On top of a robot's forearm sits a hose retractor, and we need the beam that carries it. Lengths are in mm, forward from the rear bracket's screw.

Two sheet brackets hold the beam from below, with one M8 screw each, at 0 and 342. The retractor's plate lies on top with M8 screws at 374 and 594. Installers must be able to shift the plate back by up to 500 for other guns, without drilling. M8 nuts for 10 mm slots are our stock part. The hose leaves at 663 and pulls with up to 470 N, at worst straight down. A round end guard goes on the rear end, with one M8 screw on the axis that enters by 20.

The arm swings it about all day, so weight counts. Yearly need: 1,000.

Shifting the plate without drilling calls for a slot along the whole top, and the brackets want one below. An extruded profile gives both at once, so the rail is 45 x 45 in 6063-T6 with a 10 mm slot in each side. The lips over the nuts are 6 thick.

It runs from -265 to 638, 903 in all. At the front that is 44 past the last plate screw; at the rear the plate can go back by 500 and its rear screw, at -126, still has rail under it.

The worst load is the hose's pull, 321 ahead of the front bracket: 151 N m. The section has about 10,600 mm³, so it works at 14 MPa, and the hose's outlet sinks by some 0.65 mm.

After sawing, the only machining is an M8 thread, 24 deep, in the solid core at the rear end, for the guard.

The part in CadQuery (millimetres):

```python
"""Rail. Z points forward along its axis; z = 0 lies 74 ahead of the rear bracket's screw."""

import math
import cadquery as cq

PITCH = 1.25
TAP_DRILL = 6.8
POINT_ANGLE = 118

RAIL_SIDE = 45
RAIL_REAR = -339
RAIL_FRONT = 564
SLOT_W, SLOT_LIP = 10, 6
RAIL_SLOT = [(RAIL_SIDE / 2, SLOT_W / 2), (RAIL_SIDE / 2 - SLOT_LIP, SLOT_W / 2), (RAIL_SIDE / 2 - SLOT_LIP, 10), (13.5, 10), (9, 5.5)]
RAIL_SIDE_LINE = [(RAIL_SIDE / 2, 2 - RAIL_SIDE / 2), *((x, -y) for x, y in RAIL_SLOT), *RAIL_SLOT[::-1], (RAIL_SIDE / 2, RAIL_SIDE / 2 - 2)]
RAIL_SECTION = [(c * x - s * y, s * x + c * y) for c, s in ((1, 0), (0, 1), (-1, 0), (0, -1)) for x, y in RAIL_SIDE_LINE]

# end cap screw
SCREW_D, SCREW_DEPTH = 8, 24
drilled_depth = SCREW_DEPTH + 3 * PITCH
drill_point = TAP_DRILL / 2 / math.tan(math.radians(POINT_ANGLE / 2))

rail = (
    cq.Workplane("XY", origin=(0, 0, RAIL_REAR))
    .polyline(RAIL_SECTION)
    .close()
    .extrude(RAIL_FRONT - RAIL_REAR)
)

tapped_hole = (
    cq.Workplane("XZ", origin=(0, 0, RAIL_REAR))
    .polyline([
        (0, 0),
        (SCREW_D / 2, 0),
        (SCREW_D / 2, SCREW_DEPTH),
        (TAP_DRILL / 2, SCREW_DEPTH),
        (TAP_DRILL / 2, drilled_depth),
        (0, drilled_depth + drill_point),
    ])
    .close()
    .revolve(360, (0, 0, 0), (0, 1, 0))
)

result = rail.cut(tapped_hole)
```
